Design the wheel centre for a push-along magnetic floor sweeper that rolls on two of them. We need 60,000 a year, cheaply.

Measure from the wheel's mid-plane, outward positive. The wheel turns on a fixed steel axle with a plain 10 mm shoulder. A 16 mm washer closes the shoulder at -5.9 mm and the axle's 12.5 mm head at +6.7 mm; the head is 2.5 mm thick and should not stand out where it catches. End play should be 0.2 to 0.6 mm. An 18 mm boss on the frame ends at -7.5 mm, and the frame's wall is at -11.5 mm.

A soft tyre, 100 mm outside, sits on an 83 mm seat 17 mm wide. It must not creep round or come off sideways. In the worst case one wheel carries 170 N. Floors are wet and full of filings.

The brief wants a cheap free-running wheel that holds a soft tyre. I mould it in PP, which runs on plain steel without a bush: 170 N over 10 x 12.2 mm of bore is only 1.4 MPa.

The hub is 12.2 mm long in a 12.6 mm gap, which leaves 0.4 mm of end play. The bore is 10.3 mm and opens slightly inward with the draft. The outside is dished, so the axle head sits almost flush, 0.2 mm beyond the rim. Inside, ten 1.6 mm ribs tie hub to rim, so most walls can stay near 2.2 mm. The exception is the rim at the rib that keys the tyre: it is 4.5 mm thick there, cools last and sets the cooling time. Any sink marks are hidden under the tyre or inside the wheel, but the wait is not cheap: the largest circle that fits into the section there is 4 mm across, and cooling time goes with the square, so it takes (4 / 2.2)², about three times as long as the walls. The rib must therefore shrink from 4 to 2 mm wide. The circle is then 2.6 mm and cools in less than half the time, and the rib keeps the height that holds the tyre sideways. The hollow inner side also clears the frame's boss.

The tyre is moulded over the rim. A rib 4 mm wide and 2.5 mm high runs round the seat and keys it against sideways loads; bond and shrinkage hold it against creep. The rim's edges are bevelled by 0.5 mm, where the tyre ends and its mould closes.

The model, in FreeCAD:

```python
"""Wheel. Dished outside (+z), ribbed inside."""

import math
import FreeCAD as App
import Part
from FreeCAD import Vector

DRAFT = 0.6
WHEEL_W = 18
RIM_D, SEAM_H, WHEEL_WALL = 83, 0.5, 2.2
DISH_D, DISH_Z, DISH_RISE = 67, 5, 1.5
RIM = [(RIM_D / 2 + r, z) for r, z in ((0.1, 2), (2.4, 2), (2.5, -2), (0.1, -2))]  # a rib keys the tyre
HUB_D, HUB_Z, HUB_BORE = 15, -5.7, 10.3
SPOKES, SPOKE_T = 10, 1.6


def turned(profile):
    """A solid of revolution about z, from its profile's corners (radius, z[, fillet])."""
    points = [Vector(corner[0], 0, corner[1]) for corner in profile]
    edges = []
    last = points[0]
    for i in range(1, len(points)):
        p = points[i]
        if len(profile[i]) == 3:
            fillet = profile[i][2]
            u = (points[i - 1] - p).normalize()
            v = (points[(i + 1) % len(points)] - p).normalize()
            half = u.getAngle(v) / 2
            start = p + u * (fillet / math.tan(half))
            middle = p + (u + v).normalize() * (fillet / math.sin(half) - fillet)
            end = p + v * (fillet / math.tan(half))
            edges.append(Part.LineSegment(last, start).toShape())
            edges.append(Part.Arc(start, middle, end).toShape())
            last = end
        else:
            edges.append(Part.LineSegment(last, p).toShape())
            last = p
    edges.append(Part.LineSegment(last, points[0]).toShape())
    return Part.Face(Part.Wire(edges)).revolve(Vector(0, 0, 0), Vector(0, 0, 1), 360)


def core(d, start, end, draft=DRAFT):
    """A drafted bore along z that is d across at its start and widens toward its end."""
    end_r = d / 2 + abs(end - start) * math.tan(math.radians(draft))
    return Part.makeCone(d / 2, end_r, abs(end - start), Vector(0, 0, start), Vector(0, 0, end - start))


r, z, dish, hub = RIM_D / 2, WHEEL_W / 2, DISH_D / 2, HUB_D / 2
lean, crown = 0.4, DISH_Z + DISH_RISE

shell = turned([
    (0, z), (0, HUB_Z), (hub, HUB_Z), (hub + lean, crown - WHEEL_WALL, 0.6),
    (dish + 1, DISH_Z - WHEEL_WALL, 0.6), (dish + 4, z - WHEEL_WALL, 0.6),
    (r - WHEEL_WALL, z - WHEEL_WALL, 0.6), (r - WHEEL_WALL + lean, -z), (r - SEAM_H, -z), (r, SEAM_H - z),
    *RIM[::-1], (r, z - SEAM_H), (r - SEAM_H, z),
])

inset = (z - HUB_Z - 2) * math.tan(math.radians(DRAFT))
inner, outer = hub - 1, r - 1
spoke = Part.makeWedge(
    inner + inset, HUB_Z + 1, inset - SPOKE_T / 2, -SPOKE_T / 2, inner,
    outer - inset, z - 1, SPOKE_T / 2 - inset, SPOKE_T / 2, outer,
)
spoke.rotate(Vector(0, 0, 0), Vector(1, 0, 0), 90)
spokes = [spoke.rotated(Vector(0, 0, 0), Vector(0, 0, 1), i * 360 / SPOKES) for i in range(SPOKES)]

section = turned([
    (0, crown), (hub + 1, crown), (dish, DISH_Z, 3), (dish + 3, z, 3),
    (r, z), (r, 2 * z), (0, 2 * z),
])

wheel = (
    shell
    .multiFuse(spokes)
    .cut(section)
    .cut(core(HUB_BORE, crown, HUB_Z))
)

result = wheel
Part.show(result)
```
